The rod carries a gripper piston's thrust, 141 N forward and 106 N back, to two levers over a 5.2 mm stroke. Measure from the shoulder that clamps a 1.8 mm cap: behind it lie the cap's 5 mm bore, then the piston's 5 mm pilot hole, 1.5 mm deep, and its blind M4 thread, full to 10.05 mm behind the shoulder. Ahead, the rod runs in an 8 mm hole and an 8 x 11 mm nitrile lip seal, 7.7 mm across its free lip, which sweeps from 1 to 8.8 mm. At 14.6 mm both levers, 2.9 mm thick together, hook on a 3 x 6 mm cross pin and slant up to 18 degrees. The rod enters through the seal, lever end first. Greased, with filtered air; 1,500 a year.

Seal life and a true run through two neighbours settle this part. It is turned from 303 stainless, which cuts freely and resists damp air, and its shank is ground to 7.97 mm.

A 4.97 mm pilot, 2.9 mm long, passes the cap and enters the piston, so all three share one axis; the M4 thread only pulls. At its 3 mm relief, 106 N adds 106/7.1 = 15 MPa.

The fork is 3.2 mm wide, 0.3 mm more than the levers. Its floor lies 4.7 mm behind the pin, for the slanted arms. That floor would leave a sharp edge for the seal to cross at assembly, so a 7.6 mm waist with 20 degree ramps keeps the edge under the lip. The waist begins at 9.1 mm, just beyond the seal's sweep. The cross pin slips through the first cheek at 3.02 mm and is pressed into the second at 2.99 mm, its ends below the surface.

The part in CadQuery (millimetres):

```python
"""Piston rod. z = 0 is the shoulder that clamps the cap."""

from math import radians, tan
import cadquery as cq

EDGE = 0.3
BORE_END_AT = 23
LEAD_ANGLE = 20
PIVOT_AT = 35
PIN_SLIP_D, PIN_PRESS_D = 3.02, 2.99  # a cross pin slips through the first cheek and is pressed into the second
STROKE = 5.2
FORK_W = 3.2  # the levers' 2.9 and 0.3 of play, as their outer ends may stand off the rod's plane
ROD_D, ROD_NOSE, ROD_FORK, ROD_LEAD, ROD_PIN_MOUTH = 7.97, 3, 4.7, 0.5, 4  # nose and fork reach so far from the pin
WAIST_D, WAIST_L = 7.6, 0.6  # keeps the edge of the fork's floor under the seal's lip as the rod goes in
PILOT_D, PILOT_L, ROD_RELIEF_D, ROD_RELIEF_W, ROD_M, ROD_TAIL = 4.97, 2.9, 3, 1.3, 4, 10
ROD_PIN_AT = PIVOT_AT + STROKE / 2
ROD_PIN_Z = ROD_PIN_AT - BORE_END_AT
LEAD_SLOPE = tan(radians(LEAD_ANGLE))
ROD_L = ROD_PIN_Z + ROD_NOSE
WAIST_Z = ROD_PIN_Z - ROD_FORK


def open_slot(width, depth, reach):
    """A slot along X, down from z = 0, with a lead-in."""
    half = width / 2
    return (
        cq.Workplane("YZ")
        .polyline([(-half - EDGE, 0), (-half, -EDGE), (-half, -depth), (half, -depth), (half, -EDGE), (half + EDGE, 0)])
        .close()
        .extrude(reach, both=True)
    )


def rod_waist(d=ROD_D):
    """The waist and its ramps in a shank of diameter d, as (diameter, z)."""
    half, ramp = WAIST_L / 2, (d - WAIST_D) / 2 / LEAD_SLOPE
    return [(d, WAIST_Z - half - ramp), (WAIST_D, WAIST_Z - half), (WAIST_D, WAIST_Z + half), (d, WAIST_Z + half + ramp)]


r, pilot, relief, thread = ROD_D / 2, PILOT_D / 2, ROD_RELIEF_D / 2, ROD_M / 2
profile = [
    (0, -ROD_TAIL), (relief, -ROD_TAIL), (thread, thread - relief - ROD_TAIL), (thread, -PILOT_L - ROD_RELIEF_W),
    (relief, -PILOT_L - ROD_RELIEF_W), (relief, -PILOT_L), (pilot - EDGE, -PILOT_L), (pilot, EDGE - PILOT_L),
    (pilot, 0), (r, 0), *[(d / 2, z) for d, z in rod_waist()], (r, ROD_L - ROD_LEAD / LEAD_SLOPE), (r - ROD_LEAD, ROD_L), (0, ROD_L),
]

rod = (
    cq.Workplane("XZ")
    .polyline(profile)
    .close()
    .revolve(360, (0, 0, 0), (0, 1, 0))
    .cut(open_slot(FORK_W, ROD_NOSE + ROD_FORK, ROD_D).translate((0, 0, ROD_L)))
)

# Through both cheeks of the fork: a slip fit in the first, a light press fit in the second
rod = (
    rod.copyWorkplane(cq.Workplane("ZX", origin=(0, r, ROD_PIN_Z)))
    .cskHole(PIN_SLIP_D, ROD_PIN_MOUTH, 90, depth=r)
    .copyWorkplane(cq.Workplane("XZ", origin=(0, -r, ROD_PIN_Z)))
    .cskHole(PIN_PRESS_D, ROD_PIN_MOUTH, 90, depth=r)
)

result = rod
```
